Design the turning plug of a greased vacuum tap, with the handle by which two fingers turn it. Measured from the wide mouth of its borosilicate glass seat, the bore tapers from 12.5 mm to 9.5 mm at 30 mm, and two opposite 3.5 mm ports open into it at 15 mm. The plug goes in from the wide mouth. A rubber ring, pushed on by hand from the far end, bears on the seat's end face at 30 mm; its lip, 7.2 mm in bore when free, lies at 32.9 to 33.2 mm and must find a hold there, so that it draws the plug in and resists a 10 N tug. Turning takes up to 0.2 N m. Open, the way through must be at least 2 mm; a quarter turn shuts it against 1 bar, and the user must see which it is. It meets water, ethanol and solvent vapour at 5 to 60 °C. Yearly need: 3,000.

The plug has to expand with its seat, so it is the same borosilicate glass. It is pressed hot from rod together with its handle, annealed, ground and lapped to the 1:10 taper, 0.005 mm a side under the seat for grease.

A 2.5 mm hole runs parallel to the handle, so the handle shows the state. At a quarter turn 5.4 mm of land separates hole and port. The hole's mouths are countersunk to 3.3 mm against chipping.

Beyond the seat is a groove with a 7.3 mm floor. Its outer flank rises at 45° from 33 mm, so the ring's lip closes down it and pulls the plug home. The 9.3 mm tail still passes the 9.5 mm mouth. The groove is ground last, from a gauge on the taper, because its distance from the seat's end sets the ring's pull.

The handle spans 32 mm and stands 3.9 mm clear of the seat's wide end. Its 8.5 mm stem sees 16 × 200 / (π × 8.5³) = 1.7 MPa in torsion.

The model, in build123d:

```python
"""Key. x runs along its axis from the ports toward the small end; the seat's wide mouth is at x = -15."""

from build123d import *

TAPER = 1 / 10                      # of seat and key, on the diameter
BARREL_L = 30
SEAT_D = 12.5
BORE_D = 2.5
BORE_MOUTH_D = 3.3                  # countersunk, so that its edges neither chip nor scrape
FILM = 0.005                        # grease between key and seat
STEM_D, STEM_X = 8.5, -17
HANDLE_X, HANDLE_SPAN = -22.8, 32
HANDLE_D, HANDLE_MID_D, HANDLE_TIP_D = 7.8, 6, 2.5      # round in section
TAIL_D, TAIL_END = 9.3, 22
GROOVE_D, GROOVE_TO, GROOVE_R = 7.3, 19, 0.5            # flanks at 45 degrees, all corners rounded
END = BARREL_L / 2


def seat_r(x):
    return (SEAT_D - TAPER * (x + END)) / 2


def key_r(x):
    return seat_r(x) - FILM


def groove():
    floor, tail = GROOVE_D / 2, TAIL_D / 2
    return [(key_r(END), END, GROOVE_R), (floor, END + key_r(END) - floor, GROOVE_R),
            (floor, GROOVE_TO - (tail - floor), GROOVE_R), (tail, GROOVE_TO, GROOVE_R)]


def key_ground(stock=0):
    """Taper, groove and tail, with a lead-in for the ring."""
    profile = [(key_r(-END - 0.3), -END - 0.3), *groove(), (TAIL_D / 2, TAIL_END - 0.6, GROOVE_R), (TAIL_D / 2 - 0.3, TAIL_END)]
    return [(r + stock, *rest) for r, *rest in profile]


def turned(profile, plane=Plane.XY):
    """The solid of revolution of a profile about the plane's normal."""
    corners = [(0, profile[0][1]), *profile, (0, profile[-1][1])]
    with BuildPart() as solid:
        with BuildSketch(Plane(plane.origin, plane.x_dir, -plane.y_dir)) as section:
            Polygon(*[corner[:2] for corner in corners], align=None)
            for r, along, radius in (corner for corner in corners if len(corner) == 3):
                fillet(section.vertices().sort_by_distance((r, along, 0))[0], radius)
        revolve(axis=Axis(plane.origin, plane.z_dir))
    return solid.part


def key_blank(stock=0):
    wing = [(HANDLE_MID_D / 2, HANDLE_SPAN / 4, 40), (HANDLE_TIP_D / 2, HANDLE_SPAN / 2, 1)]
    handle = [*[(r, -z, radius) for r, z, radius in reversed(wing)], (HANDLE_D / 2, 0, 5), *wing]
    stem = [(HANDLE_D / 2 - 1, HANDLE_X), (STEM_D / 2, HANDLE_X + 2.5, 4), (STEM_D / 2, STEM_X, 1.5)]
    with BuildPart() as key:
        add(turned([*stem, *key_ground(stock)], Plane.YZ))
        add(turned(handle, Plane((HANDLE_X, 0, 0), x_dir=(-1, 0, 0), z_dir=(0, 0, 1))))
        fillet(key.edges(Select.LAST).filter_by(GeomType.BSPLINE), 1)
    return key.part


with BuildPart() as key:
    add(key_blank())
    # cross hole, parallel to the handle
    with Locations(Plane.XY.offset(key_r(0)), Plane.YX.offset(key_r(0))):
        CounterSinkHole(BORE_D / 2, BORE_MOUTH_D / 2, counter_sink_angle=90)

result = key.part
```
